A printed nylon box on a robot's forearm holds the terminals for the hand, and one end of it is open. The end face is 100 wide and 96 high, with 5 mm corner radii and walls of 4. Four posts of 13 diameter stand inside its corners, 82 × 78 apart, each with a 2.8 pilot hole. The closing piece also carries a 70 × 56 circuit board on its inside, held at four points 60 × 46 apart, 6 clear of the piece. A fitter should be able to take piece and board off together. The arm moves fast in dusty air, and the voltage is 48 V at most. Twenty are made each year.

Carrying the board decides the material. Press-in standoffs need a ductile sheet to clinch into, so the lid is 2 mm DC01, laser cut, drilled and powder coated. A printed lid would need inserts instead.

It has the box's own outline, 100 × 96 with 5 mm corners. Painted steel lying bare on a printed rim would let fine dust through, so a 1 mm gasket of self-adhesive closed-cell foam lies between them. It is cut to the rim and the ends of the posts, with a hole for each screw, and is stuck to the lid, so that it comes off with it. Foam on the posts as well keeps the screws from bending the lid's corners down. Four 3.9 holes at 82 × 78 pass 3.5 tapping screws into the posts.

Four 4.2 holes at 60 × 46, centred on the lid, take the 8 mm standoffs. These are pressed in flush with the outside, so 6 of their length stands clear inside the 2 mm sheet. The board then sits between the upper and lower pairs of posts with 4.5 to spare, so lid and board lift out together.

CAD program (build123d, mm):

```python
"""Box lid. Its inside lies at x = 0 and carries the 1 mm foam gasket for the box's rim, its outside faces -X; z counts from the forearm's axis, 98 below the lid's lower edge."""

import math
from build123d import *

X, Y, Z = Vector(1, 0, 0), Vector(0, 1, 0), Vector(0, 0, 1)
CUT = Mode.SUBTRACT


def grid(firsts, seconds):
    return [(a, b) for a in firsts for b in seconds]


def both(size, middle=0):
    return middle - size, middle + size


SHEET_T = 2
HAND_BOARD, BOARD_INSET = (70, 56), 5
BOX_Y = 50
BOX_Z = (98, 194)
BOX_LID_SCREWS = grid(both(41), (107, 185))


def spot(way, at, point):
    p, q = point[:2]
    return Vector(at, p, q) if way.X else Vector(p, at, q) if way.Y else Vector(p, q, at)


def across(axis, at=0):
    return Plane.YZ.offset(at) if axis.X else Plane.XZ.offset(-at) if axis.Y else Plane.XY.offset(at)


def frame(origin, z=Z, x=None):
    return Location(Plane(origin, x_dir=x or (Y if abs(Vector(z).X) > 0.9 else X), z_dir=z))


def outline(points):
    """A face through corners (p, q) or (p, q, radius)."""
    edges, turns = [], []
    for before, corner, after in zip([points[-1], *points], points, [*points[1:], points[0]]):
        here = Vector(*corner[:2])
        back, on = (Vector(*before[:2]) - here).normalized(), (Vector(*after[:2]) - here).normalized()
        radius, half = corner[2] if len(corner) > 2 else 0, math.radians(back.get_angle(on)) / 2
        reach = radius / math.tan(half)
        turns.append((here + back * reach, radius and here + (back + on).normalized() * (radius / math.sin(half) - radius), here + on * reach))
    for (start, middle, end), following in zip(turns, [*turns[1:], turns[0]]):
        if (end - start).length > 1e-6:
            edges.append(Edge.make_three_point_arc(start, middle, end))
        if (following[0] - end).length > 1e-6:
            edges.append(Edge.make_line(end, following[0]))
    return Face(Wire(edges))


def oblong(first, second, radius=0):
    (a, b), (c, d) = first, second
    return [(a, c, radius), (b, c, radius), (b, d, radius), (a, d, radius)]


def prism(axis, span, *outlines, mode=Mode.ADD, taper=0):
    way = axis * math.copysign(1, span[1] - span[0])
    extrude([across(axis, span[0]) * outline(o) for o in outlines], abs(span[1] - span[0]), dir=way, taper=taper, mode=mode)


def boss(way, at, points, d, length, mode=Mode.ADD, draft=0):
    with Locations(*[frame(spot(way, at, p), way) for p in points]):
        foot = (Align.CENTER, Align.CENTER, Align.MIN)
        if draft:
            Cone(d / 2, d / 2 - length * math.tan(math.radians(draft)), length, align=foot, mode=mode)
        else:
            Cylinder(d / 2, length, align=foot, mode=mode)


def drill(way, at, points, d, depth):
    boss(way, at, points, d, depth, CUT)


def board_holes(size, centre=(0, 0)):
    return grid(both(size[0] / 2 - BOARD_INSET, centre[0]), both(size[1] / 2 - BOARD_INSET, centre[1]))


with BuildPart() as lid:
    prism(X, (-SHEET_T, 0), oblong(both(BOX_Y), BOX_Z, 5))
    drill(-X, 0, BOX_LID_SCREWS, 3.9, SHEET_T)
    drill(-X, 0, board_holes(HAND_BOARD, (0, sum(BOX_Z) / 2)), 4.2, SHEET_T)

result = lid.part
```
